- Front cover above a gel imager's chamber door; it carries the touch computer.
- x from the middle, y back from the cabinet's front face, z from the bench (mm).
- Cabinet edge: 380 wide, top at z 700, shoulders R30; upright to z 424, then leaning back 15°.
- Front frame: 1.5 thick, top edge z 424, with a tab 250 wide up to z 443. Behind the tab a second 1.5 sheet, 240 wide, takes the same screws.
- 4.2 mm tapping screws from behind, through wide holes: x ±110, z 433, seat y 0; x ±120, z 681, seat y 74.
- Computer, 2.2 kg: bezel 276 × 228 × 3, corners R10; body 252 × 200 × 45. Screen centre y 5, z 575, leaning 15°; clamped from behind.
- Door below: top z 417, front y −28.
- Mains inside the cabinet; 10 to 35 °C; wiped with water.
- 800 a year.

Bosses, a screen seat and rounded edges in one visible piece call for injection moulding, even at 800 a year. The flame-retardant ABS suits a cabinet with mains inside. Walls are 3 mm with 0.6° draft.

The mould opens along y, but the face leans 15°. The screen's opening is therefore cut along y, and the edges of the bezel's seat lean 16°, so neither needs a slide. The seat is 2 mm deep, with a 3 mm ledge behind it for the clamps.

Two lugs rest on the front frame, one on each side of its tab. They carry the computer, its clamps and the fascia itself while the screws go in, about (2.2 + 0.2 + 0.35) × 9.81 = 27 N, which the wide holes could not do.

The upper bosses are bored 35.5 mm deep. Gussets tie all four bosses to the rim. They are 1.8 mm thick, 60% of the wall, to limit sink marks outside. The lower bosses themselves are 2.9 mm thick at the root, 97% of the wall, right behind the chin's front. On a plain wall, bored only to its inside face, the largest ball that fits within the plastic there would be 3.7 mm across, against 3.3 mm at a gusset, and would be likely to mark the front. The inside of the chin's wall therefore has a groove 0.9 mm deep and 2 mm wide round each of them, and their bores end level with its floor. This leaves 2.1 mm of wall and brings the ball down to 3.1 mm, or 3.3 mm where the gusset joins. The gussets run down to the grooves' floors, so that nothing is undercut.

The chin's front is level with the door's, and a 0.3 mm seam separates the fascia from the cabinet.

The model, in build123d:

```python
"""Fascia."""

from math import radians, tan
from build123d import *

UP = (0, 0, 1)
BACK = (0, 1, 0)
RIGHT = (1, 0, 0)
SIDES = (-1, 1)
CUT = Mode.SUBTRACT
T = 1.5
WALL, DRAFT = 3, 0.6  # fascia and door
HALF = 190
TOP = 700
SHOULDER = 30
SLOPE, KNEE = 15, 424  # above the knee the front leans back
LEAN = tan(radians(SLOPE))
BROW = (TOP - KNEE) * LEAN  # front edge of the roof
FRAME_TOP = 443
FRAME_TAB = 250
FACE, CHIN, CREASE, ROUND, SEAM = -28, 420, 452, 16, 0.3
SCREEN_Z, BEZEL, BEZEL_SUNK, PC_BODY = 575, (276, 228, 10), 2, (252, 200, 45)


def at(point, way=UP, along=None):
    """A seat at that point, whose z looks the given way."""
    return Plane(point, x_dir=along, z_dir=way).location


def below(seats, depth):
    return [seat * Pos(0, 0, -depth) for seat in seats]


SCREEN = at((0, FACE + (SCREEN_Z - CREASE) * LEAN, SCREEN_Z), (0, -1, LEAN), RIGHT)
CHIN_SCREWS = [at((s * 110, 2 * T, FRAME_TOP - 10), BACK) for s in SIDES]
BROW_SCREWS = [at((s * 120, BROW + T, TOP - 19), BACK) for s in SIDES]


def plate(w, h, t, r=0, z=0, draft=0):
    with BuildPart() as slab:
        with BuildSketch(Plane.XY.offset(z)):
            RectangleRounded(w, h, r) if r else Rectangle(w, h)
        extrude(amount=t, taper=draft)
    return slab.part


def turned(*profile):
    with BuildPart() as body:
        with BuildSketch(Plane.XZ):
            Polygon(*profile, align=None)
        revolve()
    return body.part


def put(shape, seats, mode=Mode.ADD):
    add([seat * shape for seat in seats], mode=mode)


def boss(d, height):
    return turned((0, 0), (d / 2, 0), (d / 2 + height / 100, -height), (0, -height))


def core_pin(d, depth, seat=0):
    """A boss's hole, down to the wall: straight as far as seat, then tapered."""
    return turned((0, 0), (d / 2, 0), *[(d / 2, -seat)] * bool(seat), (d / 2 - (depth - seat) / 100, -depth), (0, -depth))


def arch(bottom, inset=0):
    """The cabinet's outline from the front, with its round shoulders."""
    with BuildSketch() as outline:
        with Locations((0, (bottom + TOP) / 2)):
            Rectangle(2 * (HALF - inset), TOP - bottom - 2 * inset)
        fillet(outline.vertices().group_by(Axis.Y)[-1], SHOULDER - inset)
    return outline.sketch


def fascia_body(inset=0):
    with BuildPart() as body:
        with BuildSketch(Plane.XZ.offset(-BROW - 10)):
            add(arch(CHIN - 0.4, inset - 0.4))
        extrude(amount=BROW + 10 - FACE - inset, taper=DRAFT)
        fillet(body.faces().sort_by(Axis.Y)[0].edges().group_by(Axis.Z)[1:][0], ROUND - inset)
        split(bisect_by=Plane(SCREEN).offset(-inset), keep=Keep.BOTTOM)
        fillet(max(body.faces().filter_by(Plane(SCREEN)), key=lambda f: f.area).edges(), 5 - inset)
        fillet(body.faces().sort_by(Axis.Z)[0].edges().sort_by(Axis.Y)[:-1], 4 - inset)
    return body.part


def behind_fascia():
    """All that lies behind the seam between fascia and cabinet."""
    with BuildPart() as rest:
        with BuildSketch(Plane.YZ):
            Polygon((-SEAM, 300), (200, 300), (200, 800), ((800 - KNEE) * LEAN - SEAM, 800), (-SEAM, KNEE), align=None)
        extrude(amount=300, both=True)
    return rest.part


posts = ((below(CHIN_SCREWS, 2 * T), 25.9, -1), (below(BROW_SCREWS, T), 35.5, 1))
with BuildPart() as ribs:
    for seats, height, way in posts:  # gussets from the bosses to the rim
        put(plate(1.8, 16, height, draft=0.55), [at(root.position + (0, 0, way * 11), BACK, RIGHT) for root in below(seats, height + 1.5)])
    put(plate(2, 20, 34, draft=0.55), [at((s * (FRAME_TAB / 2 + 1), FACE + 2, CHIN + 10), BACK, RIGHT) for s in SIDES])
    with BuildSketch(Plane.YZ):  # two lugs rest on the front frame, each side of its tab
        Polygon((-SEAM, CHIN), (-SEAM, KNEE), (10, KNEE + 0.3), (10, CHIN), align=None)
    extrude(amount=HALF, both=True, mode=CUT)
    add(fascia_body(WALL / 2), mode=Mode.INTERSECT)
with BuildPart() as fascia:
    add(fascia_body())
    add(fascia_body(WALL), mode=CUT)
    add(behind_fascia(), mode=CUT)
    put(turned((0, 0), (6.44, 0), (6.46, 2), (0, 2)), below(*posts[0][:2]), CUT)  # grooves round the lower bosses, against sink marks; as deep as the bores
    add(ribs.part)
    put(plate(BEZEL[0] + 10, BEZEL[1] + 10, BEZEL_SUNK + 1, BEZEL[2] + 5, WALL - 1, SLOPE + 5), [SCREEN * Rot(180, 0, 0)])  # ledge
    put(plate(BEZEL[0] + 1.6, BEZEL[1] + 1.6, BEZEL_SUNK, BEZEL[2] + 0.8, 0, SLOPE + 1), [SCREEN * Rot(180, 0, 0)], CUT)
    with BuildSketch(Plane(SCREEN).offset(-WALL)):
        RectangleRounded(PC_BODY[0] + 2, PC_BODY[1] + 4, 2)
    extrude(amount=6, dir=BACK, both=True, mode=CUT)
    for seats, height, _ in posts:
        put(boss(8.4, height + 1.5), seats)
        put(core_pin(3.55, height), seats, CUT)

result = fascia.part
```
